Screwed to the flat face of a base plate, this bracket guides one end of a 5.95 mm stainless cross pin that carries a lever 12 mm wide on the centre line. In mm from the plate's rear edge (x) and the centre line (y), the pin's axis runs from x = 17.2 to 32.5, 6 off the plate, and must be stopped at both ends, where this side takes up to 50 N; a retaining clip 11 across rides on the pin from y = 17.8 outward. The plate has M4 threads at (48, 18.5) and (62.5, 18.5), swinging links come back to x = 76, a stand lies 20 off the plate, the cell is dry and dusty, and the yearly need is 1,000.

The pin needs a straight track with firm ends, so the bracket has a closed slot, 6.1 mm wide and 21.3 mm long, whose ends are the stops. In a bar 12 mm high, 2.95 mm of metal remains above and below the slot, and 2.2 mm behind its rear end.

Aluminium 6061-T6, milled from bar and anodised, gives the pin a hard track. The inner face stands at y = 6.5, 0.5 mm clear of the lever. Around the slot the bracket reaches out only to y = 17.5, so the clip runs past its outer face. From x = 40 it widens at 45° to y = 23.5, which makes room for the two countersunk M4 screws and leaves about half a millimetre of land beside their heads.

It ends at x = 74, 2 mm short of the links. Both ends are rounded to the full height.

The model, in FreeCAD:

```python
"""Left bracket."""

import math

import FreeCAD as App
import Part
from FreeCAD import Vector

BASE_T = 10
M4_CLEAR = 4.5
M4_SINK = 9
COVER_T = 1.5
SPACER_L = 12
PIN_HOLE = 6
LEVER_PITCH = 65
LINK_PITCH = 26.5
BRACKET_H, BRACKET_FROM, BRACKET_TO = 12, 12, 74
BRACKET_IN, EAR_OUT, BRACKET_OUT, EAR_TO = 6.5, 17.5, 23.5, 40
BRACKET_SCREWS = [(48, 18.5), (62.5, 18.5)]
SLOT_W = PIN_HOLE + 0.1
BLOCK_H = 11
BLOCK_PIN_X = 82
BUTTON_HEAD = (7.6, 2.2, 2.5)  # M4: across, high, key
COVER_Z = BUTTON_HEAD[1]
BASE_Z = COVER_Z + COVER_T + SPACER_L
TOP_Z = BASE_Z + BASE_T
SLIDE_Z = TOP_Z + BRACKET_H / 2
BLOCK_PIN_Z = BASE_Z - BLOCK_H / 2
LINK_LEAN = math.degrees(math.acos((SLIDE_Z - BLOCK_PIN_Z) / LINK_PITCH))
LINK_PIN_X = BLOCK_PIN_X + LINK_PITCH * math.sin(math.radians(LINK_LEAN))
LINK_LIFT = BLOCK_PIN_Z + LINK_PITCH - SLIDE_Z
SLIDE_X = LINK_PIN_X - LEVER_PITCH
SLIDE_HOME_X = BLOCK_PIN_X - math.sqrt(LEVER_PITCH**2 - LINK_LIFT**2)


def slot(x_from, x_to, width):
    """A slot along x, at mid height, through the bracket's thickness."""
    r = width / 2
    y, z = BRACKET_IN, BRACKET_H / 2
    a, b = x_from + r, x_to - r
    wire = Part.Wire([
        Part.LineSegment(Vector(a, y, z - r), Vector(b, y, z - r)).toShape(),
        Part.Arc(Vector(b, y, z - r), Vector(x_to, y, z), Vector(b, y, z + r)).toShape(),
        Part.LineSegment(Vector(b, y, z + r), Vector(a, y, z + r)).toShape(),
        Part.Arc(Vector(a, y, z + r), Vector(x_from, y, z), Vector(a, y, z - r)).toShape(),
    ])
    return Part.Face(wire).extrude(Vector(0, BRACKET_OUT - BRACKET_IN, 0))


step = BRACKET_OUT - EAR_OUT
bracket = slot(BRACKET_FROM, BRACKET_TO, BRACKET_H)
bracket = bracket.cut(slot(SLIDE_HOME_X - PIN_HOLE / 2, SLIDE_X + PIN_HOLE / 2, SLOT_W))

# the ear is set back for the clip
ear = Part.makePolygon([
    Vector(0, EAR_OUT, 0),
    Vector(EAR_TO, EAR_OUT, 0),
    Vector(EAR_TO + step, BRACKET_OUT, 0),
    Vector(0, BRACKET_OUT, 0),
    Vector(0, EAR_OUT, 0),
])
bracket = bracket.cut(Part.Face(ear).extrude(Vector(0, 0, BRACKET_H)))

sink_depth = (M4_SINK - M4_CLEAR) / 2  # 90 degree countersink
for x, y in BRACKET_SCREWS:
    bracket = bracket.cut(Part.makeCylinder(M4_CLEAR / 2, BRACKET_H, Vector(x, y, 0)))
    bracket = bracket.cut(
        Part.makeCone(M4_CLEAR / 2, M4_SINK / 2, sink_depth, Vector(x, y, BRACKET_H - sink_depth))
    )

result = bracket.removeSplitter()
Part.show(result)
```
